A small solenoid pump, 180 g, vibrates at mains frequency and hangs by its two ends in rubber grommets. Design one bracket that serves both ends: two per machine, 3,000 a year.

The datum is the middle of the pump, its axis running along x. The grommets need a 16 mm hole in sheet of about 2 mm, and have 21 mm rims. The sheet at the left end lies just outside x = −22, at the right end just outside x = 22. The pump's body reaches 16 mm below the axis.

The shelf's top is 28 mm below the axis. Its rear edge turns down 18 mm behind the axis, and that rear face has M4 threads at x = −9.9 and x = 36, 12 mm below the shelf's top. A technician reaches the screws only from behind, and takes pump and brackets out together. The place is warm and may get oily.

Both threads lie 14 mm to the right of their bracket's left face, so identical brackets work at both ends, facing the same way.

Each is 1.9 mm 304, which fits the grommet's groove, laser cut with two bends and tumbled to take off sharp edges. The upright ends in a 26 mm round eye with the 16 mm hole, leaving a 5 mm ring round the hole. A foot 22 mm long stands on the shelf and carries the weight; it passes 10 mm below the pump's body.

From the foot a 16 mm wide tab hangs over the shelf's rear edge, with a 5.3 mm hole for the M4 screw. The screw thus faces the technician, and the tab hooks the bracket in place while it is driven. The large hole takes up the scatter of the bends.

The part in FreeCAD (millimetres):

```python
"""Pump bracket. An eye for the grommet, a foot that stands on the shelf, and a tab that hangs over the shelf's rear edge.

The origin is not the middle of the pump: x = 0 is the bracket's left face, y = 0 lies below the pump's axis, with y running to the rear, and z = 0 is the shelf's top.
SHELF, SHELF_END, PUMP_Y and PUMP_Z are places in the whole machine; only their differences count here.
"""

import math
import FreeCAD as App
import Part
from FreeCAD import Vector

X, Y, Z = Vector(1, 0, 0), Vector(0, 1, 0), Vector(0, 0, 1)
T_STOUT = 1.9
LOOSE = {4: 5.3, 6: 8}  # clearance holes where bends or welds lie between the holes of a pattern
SHELF = 222
SHELF_END = 564
PUMP_Y = 546
PUMP_Z = 250
PUMP_BRACKET_W = 26
PUMP_SCREW = 14
GROMMET_HOLE = 16
PUMP_SCREW_DROP = 12


def flange(corner, sheet, way, width, reach, t):
    """A square bend of inside radius t with its leg. From the middle of the outside corner, the sheet runs along sheet and the leg along way."""
    inner = 2 * t - t * math.sqrt(0.5)
    outer = 2 * t - 2 * t * math.sqrt(0.5)
    across = sheet.cross(way)
    start = corner - across * (width / 2)

    def at(a, b):
        return start + sheet * a + way * b

    profile = Part.Wire([
        Part.makePolygon([at(2 * t, 0), at(2 * t, t)]),
        Part.Arc(at(2 * t, t), at(inner, inner), at(t, 2 * t)).toShape(),
        Part.makePolygon([at(t, 2 * t), at(t, reach), at(0, reach), at(0, 2 * t)]),
        Part.Arc(at(0, 2 * t), at(outer, outer), at(2 * t, 0)).toShape(),
    ])
    return Part.Face(profile).extrude(across * width)


t, axis, half, edge = T_STOUT, PUMP_Z - SHELF, PUMP_BRACKET_W / 2, SHELF_END - PUMP_Y

outline = Part.Wire([
    Part.makePolygon([
        Vector(0, -half, axis),
        Vector(0, -half, 2 * t),
        Vector(0, half, 2 * t),
        Vector(0, half, axis),
    ]),
    Part.Arc(Vector(0, half, axis), Vector(0, 0, axis + half), Vector(0, -half, axis)).toShape(),
])
eye = Part.Face(outline).extrude(X * t)
eye = eye.cut(Part.makeCylinder(GROMMET_HOLE / 2, t, Vector(0, 0, axis), X))
foot = Part.makeBox(16, edge - t - half, t, Vector(PUMP_SCREW - 8, half, 0))
screw_hole = Part.makeCylinder(LOOSE[4] / 2, 10, Vector(PUMP_SCREW, edge - 5, -PUMP_SCREW_DROP), Y)

bracket = (
    eye
    .fuse(flange(Vector(0, 0, 0), Z, X, PUMP_BRACKET_W, PUMP_SCREW + 8, t))
    .fuse(foot)
    .fuse(flange(Vector(PUMP_SCREW, edge + t, t), Y * -1, Z * -1, 16, t + PUMP_SCREW_DROP + 7, t))
    .cut(screw_hole)
    .removeSplitter()
)

result = bracket
Part.show(result)
```
